Middle body of a servo motor. Datum: rear face and shaft axis; y points to the connector side.

- Holds a steel stator core, 149.22 outside and 165 long, from 10.5 to 175.5 mm, against 39 N m, at up to 100 °C.
- Passes up to 290 W from the core to still air and to the front bell.
- Rear bell: spigot 149.09 x 10. Front bell, at 186 mm: spigot 145.09 x 10. Both are fitted after the core.
- Each bell brings four M6 screws at (±72.5, ±43.25), reaching 12 in, and a 3 mm dowel at (43.25, -77.5), 5 in.
- Lifting eye: M8 shank, 10 long, on the +y side at x = -43.25, 108 from the datum; it lifts 27.7 kg.
- Rating plate on the -x side: four 2.9 mm drive rivets, ±30 along and ±43.25 across, centred 43.5 from the datum.
- Neighbouring motors stand at 190 mm centres.
- 3,000 a year.

The section is the same from end to end, so I extrude it in 6063-T6, then saw and face it to 186 mm; the fins then cost no machining. Three sides have eight fins between two solid ribs. The ribs take the bell screws and rivets, and the plain fourth side takes the eye.

The core is held by shrinkage alone. The seat is bored 149, which is 0.22 under the core. At the fin roots the wall is 4.5 mm, and the shrink stretches it to about 70,000 x 0.22 / 149 = 103 MPa, which this alloy bears. At 100 °C about 0.08 of grip remains.

At 175.5 mm the bore steps down to 145. That shoulder stops the core when the hot housing drops over it, and the smaller bore is the front bell's register. The shrink opens both registers by about 0.14, which lets the spigots in. The M6 threads are 15 deep, and every hole is blind.

CAD program (CadQuery, mm):

```python
"""Housing."""

import math
import cadquery as cq

HALF = 81.5
BARREL_R = 79
RIB_IN, RIB_OUT = 36, 50.5
SCOOP_R = 20.5
FINS, FIN_PITCH, FIN_T = 8, 8.1, 3.3
EDGE_R = 0.8
TIE_X, TIE_Y = 72.5, 43.25
TIES = [(sx * TIE_X, sy * TIE_Y) for sx in (1, -1) for sy in (1, -1)]
TIE_D = 6
DOWEL_AT = (TIE_Y, -77.5)
DOWEL_HOLE_L = 7
DOWEL_SEAT_D = 2.98
HOUSING_L = 186
STATOR_SEAT_D, FRONT_REGISTER_D = 149, 145
TIE_THREAD_L, TIE_DRILL_L = 15, 19
LEAD_IN = 0.8
EYE_X, EYE_Z, EYE_THREAD, EYE_THREAD_L, EYE_DRILL_L = -TIE_Y, 108, 8, 12, 15
PLATE_Z = 43.5
RIVET_PITCH = 60
RIVET_HOLE_D = 2.6
RIVET_HOLE_L = 4.6
RIVETS = [(sy * TIE_Y, sz * RIVET_PITCH / 2) for sz in (1, -1) for sy in (1, -1)]
SHEETS, SHEET_T = 330, 0.5  # the core is pressed and welded to length, with as many sheets as that takes
STACK_L = SHEETS * SHEET_T
STACK_AT = (HOUSING_L - STACK_L) / 2
TAP_DRILL = {3: 2.5, 4: 3.3, 5: 4.2, 6: 5, 8: 6.8}


def round_piece(*corners):
    """A round piece about z from the corners (r, z) of its half section."""
    return cq.Workplane("XZ").polyline(corners).close().revolve(360, (0, 0), (0, 1))


def tapped_hole(thread, thread_l, drill_l):
    """The room of a blind tapped hole, down from z = 0."""
    r = TAP_DRILL[thread] / 2
    return round_piece((0, 0), (thread / 2, 0), (thread / 2, -thread_l), (r, -thread_l), (r, -drill_l), (0, -drill_l - 0.6 * r))


def on_barrel(y):
    return math.sqrt(BARREL_R**2 - y**2), y


def turned(point, degrees):
    x, y = point
    c, s = math.cos(math.radians(degrees)), math.sin(math.radians(degrees))
    return x * c - y * s, x * s + y * c


def body(finned=(0, 180, 270)):
    """A square with scooped corners; each finned side is sunk to the barrel between two ribs."""
    fins = [(i - (FINS - 1) / 2) * FIN_PITCH for i in range(FINS)]
    flanks = [-RIB_IN, *(y + s * FIN_T / 2 for y in fins for s in (-1, 1)), RIB_IN]
    outline = cq.Workplane("XY").moveTo(RIB_OUT, -RIB_OUT)
    for side in (0, 90, 180, 270):
        outline = outline.lineTo(*turned((HALF, -RIB_OUT), side))
        if side in finned:
            for y0, y1 in zip(flanks[::2], flanks[1::2]):
                outline = (
                    outline.lineTo(*turned((HALF, y0), side))
                    .lineTo(*turned(on_barrel(y0), side))
                    .threePointArc(turned(on_barrel((y0 + y1) / 2), side), turned(on_barrel(y1), side))
                    .lineTo(*turned((HALF, y1), side))
                )
        outline = outline.lineTo(*turned((HALF, RIB_OUT), side)).lineTo(*turned((RIB_OUT, RIB_OUT), side))

    def is_outer(edge):
        return math.hypot(edge.Center().x, edge.Center().y) > BARREL_R - 2

    return (
        outline.close()
        .extrude(HOUSING_L)
        .edges("|Z")
        .filter(is_outer)
        .fillet(EDGE_R)
        # The scoops
        .edges("|Z")
        .filter(lambda e: not is_outer(e))
        .fillet(SCOOP_R)
    )


seat, register, shoulder = STATOR_SEAT_D / 2, FRONT_REGISTER_D / 2, STACK_AT + STACK_L

# Stator seat with its shoulder, and the front bell's register
housing = body().cut(
    round_piece((0, 0), (seat + LEAD_IN, 0), (seat, LEAD_IN), (seat, shoulder), (register, shoulder), (register, HOUSING_L - LEAD_IN),
                (register + LEAD_IN, HOUSING_L), (0, HOUSING_L))
)

tie_hole = tapped_hole(TIE_D, TIE_THREAD_L, TIE_DRILL_L)
for z, flip in ((0, 180), (HOUSING_L, 0)):
    end_hole = tie_hole.rotate((0, 0, 0), (1, 0, 0), flip)
    for x, y in TIES:
        housing = housing.cut(end_hole.translate((x, y, z)))
    housing = housing.cut(
        cq.Workplane("XY", origin=(*DOWEL_AT, z)).circle(DOWEL_SEAT_D / 2).extrude(DOWEL_HOLE_L, both=True)
    )

housing = housing.cut(
    tapped_hole(EYE_THREAD, EYE_THREAD_L, EYE_DRILL_L)
    .rotate((0, 0, 0), (1, 0, 0), -90)
    .translate((EYE_X, HALF, EYE_Z))
)
housing = housing.cut(
    cq.Workplane("YZ", origin=(-HALF, 0, PLATE_Z)).pushPoints(RIVETS).circle(RIVET_HOLE_D / 2).extrude(RIVET_HOLE_L)
)

result = housing
```
